Under the seat of a power chair, one cross member holds the sockets of both armrest posts. Datum: the chair's middle, the plane of the sockets' front faces, and the top of the seat beams.

- Two aluminium seat beams, 50 mm wide, centred 82 mm left and right of the middle. The member lies on them and is welded; the frame isn't heat-treated afterwards.
- Two sockets of 30 × 30 mm tube, centred 237 mm left and right, welded to its rear face. Each has a bolt through its post, 45 mm above the beams.
- Seat pan: underside 20 mm above the beams, held by M6 screws 180 mm left and right, 25 mm ahead of the sockets.
- With 760 N on an armrest at its highest setting, the socket pushes rearward with about 2.1 kN and down with 0.2 kN. At the lowest setting the rearward push is 2.4 kN if the socket's lower edge takes it, or 4.1 kN if the socket's bolt does; this will be tested on the first chair.
- Outdoor use, 10 a year.

The main load is horizontal, so the member should be deep from front to rear and only as high as the gap under the pan. A 50 × 20 × 3 mm box tube in 6061 fits, laid flat. It is sawn to 524 mm, 10 mm past each socket.

The weak place is beside the weld at the beam's outer face, 130 mm from the socket:
- rearward, 2.1 kN × 130 mm / 4,360 mm³ = 63 MPa;
- downward, 0.2 kN × 130 mm / 2,330 mm³ = 11 MPa;
- twist, with the push at the bolt, 35 mm above the tube's middle, and the socket's centre 40 mm behind it: (2.1 kN × 35 mm + 0.2 kN × 40 mm) / (2 × 47 mm × 17 mm × 3 mm) = 17 MPa of shear.

The bending adds up to 74 MPa, and with the shear to √(74² + 3 × 17²) = 80 MPa, against about 103 MPa for 6061 as welded. At the lowest setting the same sum gives about 83 MPa if the socket's edge takes the push, but about 144 MPa, beyond yield, if the bolt does. That is the weak spot for the test.

Two 9 mm holes in the top wall take rivet nuts for the pan's screws, since a 3 mm wall holds too little thread. The tube is anodised with the welded frame.

The model, in build123d:

```python
"""Arm bearer. The origin lies in the middle of the tube, 25 mm ahead of the sockets' front faces and 10 mm above the beams; x runs rearward, y up and z to the rider's left."""

from functools import cache
from build123d import *

SIDES = (1, -1)  # left, right
TUBE_WALL = 3
BAR_W = 30
BAR_H = 20
SEAT_HALF = 372
ARM_X = 237
BEARER_W = 50  # the arm posts pry it rearward beside its welds to the seat beams
BEARER_HALF = ARM_X + 25
PAN_BOLT_X = 180
RIVET_NUT_D = 9
Y = Vector(0, 1, 0)
Z = Vector(0, 0, 1)
DOWN = (Align.CENTER, Align.CENTER, Align.MAX)
CUT = Mode.SUBTRACT


def place(origin, z=Z, x=None):
    return Location(Plane(origin, x_dir=x, z_dir=z))


def box_section(w, h, wall, r=0):
    with BuildSketch() as section:
        for inset, mode in ((0, Mode.ADD), (wall, CUT)):
            if r > inset:
                RectangleRounded(w - 2 * inset, h - 2 * inset, r - inset, mode=mode)
            else:
                Rectangle(w - 2 * inset, h - 2 * inset, mode=mode)
    return section.sketch


def drill(d, depth, way, *mouths):
    """Holes into the open part, whose mouths look along way."""
    with Locations(*[place(m, way) for m in mouths]):
        Cylinder(d / 2, depth, align=DOWN, mode=CUT)


@cache
def make_wing_bar(half=SEAT_HALF, width=BAR_W):
    with BuildPart() as part:
        extrude(box_section(width, BAR_H, TUBE_WALL), half, both=True)
        drill(RIVET_NUT_D, TUBE_WALL, Y, *[(0, BAR_H / 2, s * PAN_BOLT_X) for s in SIDES])
    return part.part


result = make_wing_bar(BEARER_HALF, BEARER_W)
```
